Beside the forearm of a manipulator hangs an air cylinder that presses a brake shoe down on a disc. Please design the piece that ties this brake to the forearm.

Measure from the elbow's axis, x along the forearm and y across it. The forearm is a steel box tube 57 mm wide, and its flat top is 38 mm wide. The brake's base plate seats 9.5 mm above that top. Its four 9 mm holes lie at x = 799 and 835, y = −60 and −92, and M8 × 25 screws come from above through its 12.7 mm. The cylinder hangs under the base plate from x = 874 on, centred on x = 907, y = −76.

The shoe's reaction lifts the base plate with 930 N at the cylinder's centre, and its drag is 420 N, on the disc's face 94 mm below the base plate's seat. The brake must come off for service. Quantity: 50 a year.

The base plate's seat is one plate thickness above the forearm, so a single flat plate of 9.5 mm S355 is enough. It is laser-cut and welded on top of the tube.

It runs from x = 780 to 850, which takes in both rows of screws and stops 24 mm short of the cylinder. Across the arm it begins at the far edge of the tube's flat, at y = 19, so that it can be welded along its whole seat. It ends at y = −110, 18 mm beyond the outer screws. The corners have a 5 mm radius.

The 930 N act 57 mm outside the flat's near edge. That bends the 70 mm wide plate with about 50 MPa. They also act 92 mm beyond its middle, which twists it with about 44 MPa. The drag of 420 N acts 89 mm below the plate's mid-thickness. Depending on its direction, it adds up to 35 MPa of bending or 19 MPa of twist. Even with both in full, 85 and 63 MPa, the combined stress stays under 150 MPa, and S355 yields at 355.

The four M8 holes are tapped right through after welding. The screws pass all 9.5 mm of thread.

The part in OpenSCAD (millimetres):

```openscad
// Tool brake support.

$fn = 96;
eps = 0.01;

PLATE_10 = 9.53;
BLOCK_SCREWS = [for (x = [72, 108], y = [-16, 16]) [x, y]];
TOOL_BRAKE_AT = [907, -76];
SUPPORT_FROM = 780;
SUPPORT_TO = 850;
SUPPORT_OUT = 110;
SUPPORT_CORNER = 5;
LINK_W = 57.15;
LINK_WALL = 6.35;
LINK_CORNER = 1.5;
LINK_FLAT = LINK_W - 2 * LINK_CORNER * LINK_WALL;

module rounded_rectangle(size, r) {
    offset(r = r)
        translate([r, r])
            square([size[0] - 2 * r, size[1] - 2 * r]);
}

difference() {
    linear_extrude(height = PLATE_10)
        translate([SUPPORT_FROM, -SUPPORT_OUT])
            rounded_rectangle([SUPPORT_TO - SUPPORT_FROM, LINK_FLAT / 2 + SUPPORT_OUT], SUPPORT_CORNER);

    for (p = BLOCK_SCREWS)
        translate([TOOL_BRAKE_AT[0] - p[0], TOOL_BRAKE_AT[1] - p[1], -eps])
            cylinder(h = PLATE_10 + 2 * eps, d = 8);  // M8
}
```
